A pair of load rollers under a pallet truck's leg rocks on one cross pin, and that pin is yours.

Measure from the middle of the leg, which is 120 mm wide. A 96 mm window leaves a 12 mm cheek each side, with a reamed 20 mm bore through both. The bore's axis is 25 mm below the leg's top face. Two rocking plates turn on the pin in plain bushes of 20 mm bore, each from 36 to 47.5 mm off the middle.

The pair carries 8 kN with the rated load, and up to 10 kN with that load off centre. It rocks about 5 degrees each way over floor joints, in dust. The pin must neither turn nor creep out: a fork wall passes 10 mm from each side of the leg. A fitter must be able to draw it out on site. Yearly need: 600.

Each bush puts 5 kN on the pin, about 12 mm from the middle of the nearest cheek. That bends it with 61 N m, or 78 MPa at 20 mm diameter. Strength is easily there, so the bushes' need for a hard, smooth journal picks the steel: 42CrMo4 bar that is sold tempered and only needs turning and one milled flat.

The pin is 19.97 mm in diameter, to slide into the reamed bores, and 120 mm long, so it ends flush with the leg and can't touch the fork.

To hold it, I mill a flat 6.4 mm wide and 1 mm deep, centred 54 mm from the middle. That is the centre of one cheek. The pin goes in with the flat up, and an M6 set screw from the leg's top is tightened down on it. That stops both creep and turning. A groove all round would stop only creep: friction alone would hold the pin, while bushes full of dust, at a friction of 0.2, drag at it with 10 kN x 0.2 x 10 mm = 20 N m. On the flat, the pin can't turn without lifting the screw. Even with no help from friction, 20 N m at the edge of the screw's 4 mm point, 2 mm off its axis, push it up with 10 kN. That is 500 MPa on the 20 mm2 of an M6 thread, which a hardened set screw bears, and the leg holds it with 15 mm of thread. Back the screw out, and the pin pushes through. The flat lies outside the bushes, so their running surface stays whole.

The model, in CadQuery:

```python
"""Bogie pin, along z from one end; the middle of the leg is at z = 60."""

import cadquery as cq

LEG_W = 120
BOGIE_T = 10
BOGIE_GAP = 72
BUSH_FLANGE = (30, 1.5)
BOGIE_PLAY = 0.5
PIN_D = 20

BOGIE_W = BOGIE_GAP + 2 * BOGIE_T
LEG_WINDOW = BOGIE_W + 2 * (BUSH_FLANGE[1] + BOGIE_PLAY)
PIVOT_LOCK = (LEG_W + LEG_WINDOW) / 4
PIN_FLAT = (6.4, 1)  # width along the pin, and depth

pin = cq.Workplane("XY").circle((PIN_D - 0.03) / 2).extrude(LEG_W).faces("<Z or >Z").edges().chamfer(0.5)

# a set screw is tightened on this flat
flat = cq.Workplane("XY", origin=(0, PIN_D / 2 - PIN_FLAT[1], LEG_W / 2 + PIVOT_LOCK)).box(
    PIN_D, PIN_FLAT[1], PIN_FLAT[0], centered=(True, False, True)
)

result = pin.cut(flat)
```
